The inner half of our stator core is a stack of identical sheets that carries twelve coils: 58 sheets make 29 mm, and we need 2.9 million a year.

All sizes are from the shaft axis. Inside turns a rotor 25.7 mm across, with an air gap of 0.35 mm, and a 26 mm bearing must pass through when the rotor goes in. Twelve ready-wound coil formers, at 15° and every 30° from there, are pushed on from outside; their openings are 4.4 mm wide at the narrowest, and their inner faces come to rest 13.7 mm from the axis, measured along the tooth. Afterwards the stack drops into a heated outer ring, which has twelve notches 4.3 mm wide with their floors at radius 25.08 mm.

The field alternates at up to 333 Hz. The bore must stay round without any machining.

Formers that come on from outside need straight teeth without heads, and a bore that stays round needs all twelve teeth in one piece. So the sheet is a star: teeth 4.2 mm wide, joined at the bore by thin bridges.

A bridge is about 0.5 mm wide, as wide as the sheet is thick, which is as narrow as I want to punch. It leaks some flux from tooth to tooth, but it soon saturates. Measured along each tooth it ends at 13.63 mm, so the formers can seat.

The bore is 26.4 mm, for the air gap, and lets the bearing past with 0.2 mm a side. The teeth end at 25.1 mm, 0.02 mm beyond the notch floors, so the cooled ring grips them.

At millions a year the sheet is stamped, in M400-50A, 0.5 mm thick. Corners have a radius of 0.25 mm, which spares the die.

CAD program (CadQuery, mm):

```python
"""Tooth lamination."""

import math
import cadquery as cq

SLOTS, FIRST_TOOTH = 12, 105
SHEET_T = 0.5
SHEET_R = 0.25
STATOR_BORE = 26.4
TOOTH_W = 4.2
TOOTH_END = 25.1
TOOTH_ROOT = 13.63  # neighbouring teeth hang together by a bridge as wide as the sheet is thick


def polar(r, angle):
    return r * math.cos(math.radians(angle)), r * math.sin(math.radians(angle))


def turned(point, angle):
    c, s = polar(1, angle)
    return point[0] * c - point[1] * s, point[0] * s + point[1] * c


TOOTH_ANGLES = [FIRST_TOOTH + 360 / SLOTS * k for k in range(SLOTS)]
HALF_TOOTH = [(TOOTH_ROOT, TOOTH_W / 2), (TOOTH_END, TOOTH_W / 2)]
STAR = [turned(p, a) for a in TOOTH_ANGLES for p in [(u, -v) for u, v in HALF_TOOTH] + HALF_TOOTH[::-1]]

sheet = (
    cq.Workplane("XY")
    .polyline(STAR)
    .close()
    .extrude(SHEET_T)
    .edges("|Z")
    .fillet(SHEET_R)
    .cut(cq.Workplane("XY").circle(STATOR_BORE / 2).extrude(SHEET_T))
)

result = sheet
```
